When a thruster runs in reverse, its shaft tries to slide out of its bearings. A stop on the shaft's front end must prevent that.

- Shaft: stainless, 4.92 mm diameter, ending 7 mm beyond the front face of a flanged plastic bush. It has a flat 2 mm from its axis and 5 mm long, centred 3.2 mm from the bush.
- Bush: flange 11 mm across. The stop runs against it with 0.2 mm of end play.
- Force 32 N at 3,000 rpm, with water as the only lubricant.
- Surroundings: a fixed cover leaves a round space of 15 mm diameter and 11 mm depth in front of the bush.
- It must come off for service and be adjustable along the shaft when fitted.
- 300 a year.

A plain ring with one set screw does the job, and it can be slid to set the end play before it is tightened. It is turned from stainless bar, as its face rubs on the plastic bush in water and must not corrode.

The outside is 12 mm, which covers the whole 11 mm flange. The 32 N then spreads over about 75 mm², or 0.4 MPa. It leaves 1.5 mm all round inside the cover. With the flat 2 mm from the axis, an M3 x 4 set screw ends flush with the outside, so nothing sticks out as the ring turns.

The length is 6 mm. That puts the radial M3 thread, at mid-length, over the middle of the shaft's flat when the end play is 0.2 mm. The bore is reamed to 5 mm, so the collar slides on easily. One end has a 0.3 mm chamfer.

CAD program (build123d, mm):

```python
"""Shaft collar."""

import math
from build123d import *

SHAFT_D = 5
COLLAR_D = 12
COLLAR_L = 6
ON_FLOOR = (Align.CENTER, Align.CENTER, Align.MIN)


def polar(radius, angle):
    return radius * math.cos(math.radians(angle)), radius * math.sin(math.radians(angle))


def facing(at, z, x=None):
    """A place whose z axis, the way a screw's head looks, is z."""
    return Plane(origin=at, z_dir=z, x_dir=x).location


def radial(radius, angle, z):
    return facing((*polar(radius, angle), z), (*polar(1, angle), 0), (0, 0, 1))


with BuildPart() as collar:
    Cylinder(COLLAR_D / 2, COLLAR_L, align=ON_FLOOR)
    chamfer(collar.edges().sort_by(Axis.Z)[-1], 0.3)
    Hole(SHAFT_D / 2)
    with Locations(radial(0, 0, COLLAR_L / 2)):
        Cylinder(3 / 2, COLLAR_D, align=ON_FLOOR, mode=Mode.SUBTRACT)

result = collar.part
```
